A laboratory fridge needs its rear closed, over poured foam and, from 1,700 up, the machine bay; it faces a wall. With x from the centre line, seen from the front, and heights from the lower edge, the panel stands between side panels with inner faces at x ±347.7 (inside bend 0.8), whose 20 wide flanges lap it behind and turn in at its top, 1,984 up; it meets 20 high flanges of the floor at 0 and the deck at 1,701, and takes the top cover's M4 screws at x ±200, 10 in from its rear face. It holds a C14 inlet (27.5 x 32) at -290/1,810, an M12 socket at 290/1,940, a thermostat at 290/1,870 (M4 screws ±14), an M4 earth stud at 270/1,800 and a 16 mm port tube at -200/1,090, and lets out warm air from two 135 m³/h fans without admitting fingers; we need 2,000 a year.

One sheet has to shut the foam mould, ventilate the bay and carry the sockets. I use 0.8 galvanised DX51D: it faces a wall, so zinc will do without paint. A turret press suits the 68 equal slots, and a single bend follows.

The panel is 693 wide. That leaves 1.2 to each side panel, enough to clear the inside bend, with 18 still lapped under each flange.

Only the top edge is folded, 20 deep, to hold threaded bushes for the cover's two screws. This flange stops 20 short of each end, so it passes the side panels' own top flanges by 2.

The slots are 8 x 60, too narrow for a finger, in two rows of 34 with 6 of steel between them. They open 68 x 466 = 31,700 mm². If all 270 m³/h left here, it would flow at 0.075 / 0.0317 = 2.4 m/s.

The model, in FreeCAD:

```python
"""Back. Heights in the constants are from the ground, which lies Z_BASE below the panel's lower edge."""

import FreeCAD as App
import Part
from FreeCAD import Vector
from math import sqrt

W, H = 697, 2135
Z_BASE = 150
T = 0.8
LAP = 20
PORT_HOLE = 17.6
VENT_W, VENT_L, VENT_PITCH = 8, 60, 14
BACK_VENTS = (34, (1960, 2040))
CLEAR = 4.8
NUT_HOLE = 5.6
MID_Z = (Z_BASE + H - T) / 2

# Seats on the back as (x, z) in the cabinet
INLET = (-290, 1960)
SOCKET_SEAT, THERMOSTAT = ((290, z) for z in (2090, 2020))  # for the remote alarm; the frost cut-out
SENSOR_PORT = (-200, 1240)
COVER_SCREWS = [(s * 200, T - 11) for s in (-1, 1)]  # x and z on the panel's top flange
THERMOSTAT_SCREWS = [(THERMOSTAT[0] + x, THERMOSTAT[1]) for x in (-14, 14)]
EARTH = (270, 1950)


def on_panel(seat, z=0):
    """A seat's point on the panel, which is seen from behind and centred on its origin."""
    return Vector(-seat[0], seat[1] - MID_Z, z)


def pierce(seats, d):
    """Cylinders for the holes through the sheet at the seats."""
    return [Part.makeCylinder(d / 2, 4, on_panel(s, -2)) for s in seats]


def fold(y, length, depth, t, r):
    """Flange folded down from the sheet's edge at y with inside radius r, centred on x = 0."""
    x, zc, k = -length / 2, -r - t, 1 / sqrt(2)
    outer, inner = r + t, r

    def pt(dy, z):
        return Vector(x, y + dy, z)

    profile = [
        Part.Arc(pt(0, 0), pt(outer * k, zc + outer * k), pt(outer, zc)),
        Part.LineSegment(pt(outer, zc), pt(outer, -depth)),
        Part.LineSegment(pt(outer, -depth), pt(inner, -depth)),
        Part.LineSegment(pt(inner, -depth), pt(inner, zc)),
        Part.Arc(pt(inner, zc), pt(inner * k, zc + inner * k), pt(0, -t)),
        Part.LineSegment(pt(0, -t), pt(0, 0)),
    ]
    wire = Part.Wire([g.toShape() for g in profile])
    return Part.Face(wire).extrude(Vector(length, 0, 0))


def vents(count, rows, length=VENT_L):
    r, s = VENT_W / 2, (length - VENT_W) / 2
    outline = [
        Part.LineSegment(Vector(r, -s, -2), Vector(r, s, -2)),
        Part.Arc(Vector(r, s, -2), Vector(0, s + r, -2), Vector(-r, s, -2)),
        Part.LineSegment(Vector(-r, s, -2), Vector(-r, -s, -2)),
        Part.Arc(Vector(-r, -s, -2), Vector(0, -s - r, -2), Vector(r, -s, -2)),
    ]
    slot = Part.Face(Part.Wire([g.toShape() for g in outline])).extrude(Vector(0, 0, 4))
    return [slot.translated(Vector((i - (count - 1) / 2) * VENT_PITCH, y, 0))
            for y in rows for i in range(count)]


# Sheet with a flange along its top, set back at both ends
w, h = W - 4, H - T - Z_BASE
bend = h / 2 - 2 * T
sheet = Part.makeBox(w, bend + h / 2, T, Vector(-w / 2, -h / 2, -T))
panel = sheet.fuse(fold(bend, w - 2 * LAP, LAP, T, T)).removeSplitter()

cuts = vents(BACK_VENTS[0], [z - MID_Z for z in BACK_VENTS[1]])
cuts += [Part.makeCylinder(NUT_HOLE / 2, 10, Vector(x, h / 2 - 5, z), Vector(0, 1, 0)) for x, z in COVER_SCREWS]
cuts += pierce([SOCKET_SEAT], 12.2)
cuts += pierce([THERMOSTAT], 8)
cuts += pierce([EARTH] + THERMOSTAT_SCREWS, CLEAR)
cuts += pierce([SENSOR_PORT], PORT_HOLE)
cuts.append(Part.makeBox(27.5, 32, 8, on_panel(INLET) - Vector(27.5 / 2, 16, 4)))  # IEC 60320 C14 inlet

result = panel.cut(cuts)
Part.show(result)
```
